Instruments bolt onto a rover at four points, and this is the piece at each point. An M12 bolt comes down from above and reaches 8 mm deep. Below lies a 5 mm acrylic deck, which may be drilled but must not carry the instruments. Under the deck, and touching it, runs a 20 mm slotted aluminium rail with a sliding M5 nut in its slot, right below the bolt. The slot is 6.2 mm wide at the rail's face. The instruments' underside must clear the deck by at least 12 mm for screw heads and cables. Ten kilograms rest on the four points; let any single one bear all 100 N. It should also keep the deck down. Make four a year.

The load has to reach the rail without passing through acrylic. So the boss has a 12 mm spigot, 5.1 mm long, that goes through the deck and stands on the rail. Above it the body is 28 mm across, and its top is 16 mm above the deck. Its underside reaches over the deck and keeps it down.

The spigot is 0.1 mm longer than the deck is thick, because 5 mm acrylic sheet varies by some tenths. Over a thick deck a 5 mm spigot would hang clear of the rail, and the acrylic would take both the load and the screw's pull. So before the bosses are made, measure the deck at its four holes and enter the thickest spot in the program as DECK_T. All four spigots are turned to the length that it then gives, which is 5.1 mm for a deck of 5. The deck then has that little play and carries nothing.

One axis serves both fixings. An M5 screw goes down the middle into the rail's nut, and its head sits on a floor 2 mm above the deck. The bore over it is 10.2 mm, the tapping size for M12, which also passes the 8.5 mm head. The head ends 7 mm up and the instrument's bolt stops 8 mm up, so they miss each other by 1 mm. M12 is tapped 11 mm deep for 8 mm of bolt.

All of it is round, so it is turned from 6061 bar. A 1.5 mm chamfer breaks the top edge.

The model, in CadQuery:

```python
"""Deck boss."""

import cadquery as cq

CLEAR = {3: 3.4, 4: 4.5, 5: 5.5, 8: 9}  # clearance holes
DECK_T, DECK_PLAY = 5, 0.1  # set DECK_T to the deck's thickest spot, measured at its four holes
BOSS_D, BOSS_H, BOSS_EDGE, BOSS_SPIGOT = 28, 16, 1.5, 12
BOSS_THREAD, BOSS_TAP, BOSS_TAP_DRILL, BOSS_FLOOR = 12, 11, 10.2, 2  # the payload's M12 bolts go 8 deep, over the boss's own screw

boss = (  # its spigot stands on the cross rail, so that the payload bypasses the deck
    cq.Workplane("XY", origin=(0, 0, DECK_PLAY))  # the deck's top lies on z = 0, just clear of the body
    .circle(BOSS_D / 2)
    .extrude(BOSS_H - DECK_PLAY)
    .faces(">Z")
    .edges()
    .chamfer(BOSS_EDGE)
    .faces("<Z")
    .workplane()
    .circle(BOSS_SPIGOT / 2)
    .extrude(DECK_T + DECK_PLAY)
    .faces(">Z")
    .workplane()
    .cboreHole(CLEAR[5], BOSS_TAP_DRILL, BOSS_H - BOSS_FLOOR)
    .faces(">Z")
    .workplane()
    .hole(BOSS_THREAD, BOSS_TAP)  # M12
)

result = boss
```
